This plate closes the top of a vacuum capacitor and carries its drive. Heights are from the terminal ring's underside, angles from the guide's key pin.

- Terminal ring: 130 by 106 mm.
- Housing: 155 mm bore, 158 mm outside, ends at +9; joined last.
- Bellows: 74 mm across, top at -7.5, sealed over 3 mm. Air inside, vacuum outside.
- Guide: 48.94 mm spigot; 4 mm flange at 0 with three 3.4 mm holes on a 56 mm circle from 30°. Its 4 mm key pin, at -4.5, must be shut in.
- Dome: 6 mm lugs at 0, three 4.5 mm holes on an 86 mm circle from 90°.
- Exhaust tube: 6 mm, at radius 47 mm and 69°.

The dome presses down with 450 N. At a stop it pulls up with 3 kN while the guide pushes down equally. The plate carries 215 A rms at 2.7 MHz and is baked at 450 °C. Keep it light. 1,000 a year.

RF current and brazed vacuum joints both suit oxygen-free copper. A plain disc 158 by 25 mm would lose over two thirds of its metal as chips, so the blank is forged near shape, then turned, drilled and tapped.

The web is 5 mm. As a plain disc held freely at its edge it would see 1.24 × 0.101 × (77.5 / 5)² = 30 MPa under one atmosphere.

Only a ring from 76 to 104 mm across is 15 mm thick. The dome's M4 holes are drilled 12.9 mm deep there, so 2.1 mm still separates them from the vacuum. That thickness out to the rim would add about 0.9 kg.

The middle is 7.5 mm thick, so its 49 mm bore covers the key pin, which reaches down to 6.5 mm. The guide's M3 holes can go right through, since they open inside the bellows, in air.

The bellows sits in a socket 74.06 mm across and 3 mm deep, with 76 mm below it to clear the folds. A thin lip with a 158 mm bead hangs on the housing for the edge weld.

CAD program (build123d, mm):

```python
"""Upper plate."""

from math import cos, radians, sin
from build123d import *

BRAZE_GAP, PLAY = 0.06, 0.06  # on the diameter of a brazed seat, and of a slide or spigot
EDGE = 0.5
UPPER_RIM = 182
RIM_D = 158
BEAD_H = 1
LIP_BORE = 152
PLATE_D, PLATE_T, WELL = 155, 5, 10  # the end plates lie a well's depth inside the rims
UPPER_FACE = UPPER_RIM - WELL
RING_D = 130
RING_SEAT = 0.5
CUP_Z = 29
BELLOWS_D = 74
BELLOWS_BORE = 50
BELLOWS_H = 134
CUFF_H = 3
CUFF_RING_T = 1.5
BELLOWS_Z = CUP_Z + CUFF_RING_T
MIDDLE_T = UPPER_FACE - BELLOWS_Z - BELLOWS_H
BOSS_D, BOSS_BORE, BOSS_T = 104, 76, 15  # the upper plate is thick under the dome's screws
GUIDE_D = BELLOWS_BORE - 1
GUIDE_PCD = 56
GUIDE_AT = 30
NUT_M = 3
LUG_PCD = 86
LUG_AT = 90
SCREWS = 3
SCREW_M = 4
SCREW_DEPTH = 11.5
EXHAUST_R = 47
EXHAUST_AT = 69
TUBE_D = 6
TUBE_HOLE = TUBE_D + 0.1
PITCH = {3: 0.5, 4: 0.7, 6: 1}


def polar(r, angle):
    return r * cos(radians(angle)), r * sin(radians(angle))


def bolt_circle(d, start, count=SCREWS):
    return [polar(d / 2, start + 360 * i / count) for i in range(count)]


LUG_HOLES = bolt_circle(LUG_PCD, LUG_AT)
GUIDE_HOLES = bolt_circle(GUIDE_PCD, GUIDE_AT)
EXHAUST = polar(EXHAUST_R, EXHAUST_AT)


def section(*steps):
    """Half section of a round piece, from steps of (bore, diameter, lower z, upper z)."""
    with BuildSketch() as half:
        for bore, d, low, high in steps:
            with Locations((bore / 2, low)):
                Rectangle((d - bore) / 2, high - low, align=Align.MIN)
    return half.sketch


def corners(sketch, *places):
    """The corners of a half section at places of (diameter, z)."""
    return [sketch.vertices().sort_by_distance((d / 2, z, 0))[0] for d, z in places]


def drill_depth(m, depth):
    return depth + 2 * PITCH[m]


def tapped_hole(m, depth):
    """A blind tapped hole, from z = 0 downward."""
    with BuildPart() as hole:
        with BuildSketch(Plane.XZ):
            add(section((0, m, -depth, 0), (0, m - PITCH[m], -drill_depth(m, depth), 0)))
        revolve()
    return hole.part


def end_plate():
    """A pan whose lip hangs on the housing's neck by a bead for the weld; the terminal ring's seat is z = 0."""
    with BuildPart() as piece:
        with BuildSketch(Plane.XZ) as half:
            d = PLATE_D - PLAY
            add(section((0, d, -PLATE_T, 0), (RING_D + BRAZE_GAP, d, 0, RING_SEAT), (LIP_BORE, d, 0, WELL),
                        (LIP_BORE, RIM_D, WELL - BEAD_H, WELL)))
            chamfer(corners(half, (d, -PLATE_T)), 2 * EDGE)
        revolve()
    return piece.part


with BuildPart() as piece:
    add(end_plate())
    with BuildSketch(Plane.XZ):
        add(section((0, BOSS_D, -MIDDLE_T, -PLATE_T), (BELLOWS_D + BRAZE_GAP, BOSS_D, -MIDDLE_T - CUFF_H, -PLATE_T),
                    (BOSS_BORE, BOSS_D, -BOSS_T, -PLATE_T)))
    revolve()
    Hole(GUIDE_D / 2)
    with Locations(EXHAUST):
        Hole(TUBE_HOLE / 2)
    with Locations(*GUIDE_HOLES):
        Hole(NUT_M / 2)  # these open inside the bellows' cuff, on the air side
    with Locations(*LUG_HOLES):
        add(tapped_hole(SCREW_M, SCREW_DEPTH), mode=Mode.SUBTRACT)

result = piece.part
```
